The top of a small pendulum stand shows glossy blue artwork that changes with each language edition, 5,000 stands a year in all. This piece carries it. Origin: the stand's centre, x toward the arm, heights from the table.

- It lies on a hexagonal cover, 38.5 mm from centre to corner, whose top is at 8 mm.
- The base below is a hexagon 45 mm from centre to corner with 5 mm corner radii, one corner toward +x. It should be hidden from above.
- The arm, 6 mm thick in the plane y = 0, comes down from above after this piece is laid. At this height it is two legs, x 22.5 to 31.5 and x 36.5 to 43.9. The gap between them is roofed at 8.8 mm.
- Children must not be able to lift it off, and it should need no adhesive.

Print changes often and shape never does, so I choose 0.3 mm paperboard, printed and laminated in the sheet, then cut on one steel-rule die for all languages.

The outline repeats the base's hexagon and overhangs the cover by 5.6 mm, which hides the wood from above, all but two tips beside the arm. There the card is rounded to 2 mm and the base to only 0.5 mm, so up to 1.7 mm of wood shows on each side. The base's two tips must be rounded to 2 mm as well, which leaves about 0.2 mm in sight.

The arm itself holds the card down. The front leg passes through a closed hole, 9.6 x 6.6 mm, and the rear leg through an open notch, 6.6 mm wide from x = 36.2. Between them is a 4.4 mm bridge, which ends up under the arm's roof with 0.5 mm above it. Play round the legs is 0.3 mm, enough to drop the arm through without rubbing the print.

Hole and notch have 0.5 mm inner corners, and the notch's mouth is rounded to 2 mm, where a sharp tip would soon dog-ear.

CAD program (FreeCAD, mm):

```python
"""Card. z = 0 is its underside, which lies 8 mm above the table."""

import math

import FreeCAD as App
import Part
from FreeCAD import Vector

PLY = 6  # set to the measured sheet, from which base and arm are cut side by side
HEX_R, HEX_CORNER_R = 45, 5  # centre to corner, and the corner's radius
CARD_T, CARD_PLAY = 0.3, 0.3
CARD_SLOT_R, CARD_TIP_R = 0.5, 2
FOOT_FRONT = 22.5
HEEL_FRONT = 36.5
TENON_W, SEAT_W = 6, 1.5  # narrower than the heel, so the arm goes in one way only; a seat on each side
LEG_W = TENON_W + 2 * SEAT_W
SLOT_W = PLY + 2 * CARD_PLAY


def upright_edges(shape):
    return [e for e in shape.Edges if e.BoundBox.ZLength > CARD_T / 2]


corners = [
    Vector(HEX_R * math.cos(math.radians(a)), HEX_R * math.sin(math.radians(a)), 0)
    for a in range(0, 360, 60)
]
card = Part.Face(Part.makePolygon(corners + corners[:1])).extrude(Vector(0, 0, CARD_T))
card = card.makeFillet(HEX_CORNER_R, upright_edges(card))

# Hole for the front leg, notch for the heel
hole = Part.makeBox(
    LEG_W + 2 * CARD_PLAY, SLOT_W, CARD_T, Vector(FOOT_FRONT - CARD_PLAY, -SLOT_W / 2, 0)
)
hole = hole.makeFillet(CARD_SLOT_R, upright_edges(hole))
notch = Part.makeBox(HEX_R, SLOT_W, CARD_T, Vector(HEEL_FRONT - CARD_PLAY, -SLOT_W / 2, 0))
notch = notch.makeFillet(CARD_SLOT_R, upright_edges(notch))
card = card.cut(hole).cut(notch)

# Tips on either side of the notch
edges = upright_edges(card)
tip_x = max(e.CenterOfMass.x for e in edges)
card = card.makeFillet(CARD_TIP_R, [e for e in edges if e.CenterOfMass.x > tip_x - 0.001])

result = card
Part.show(result)
```
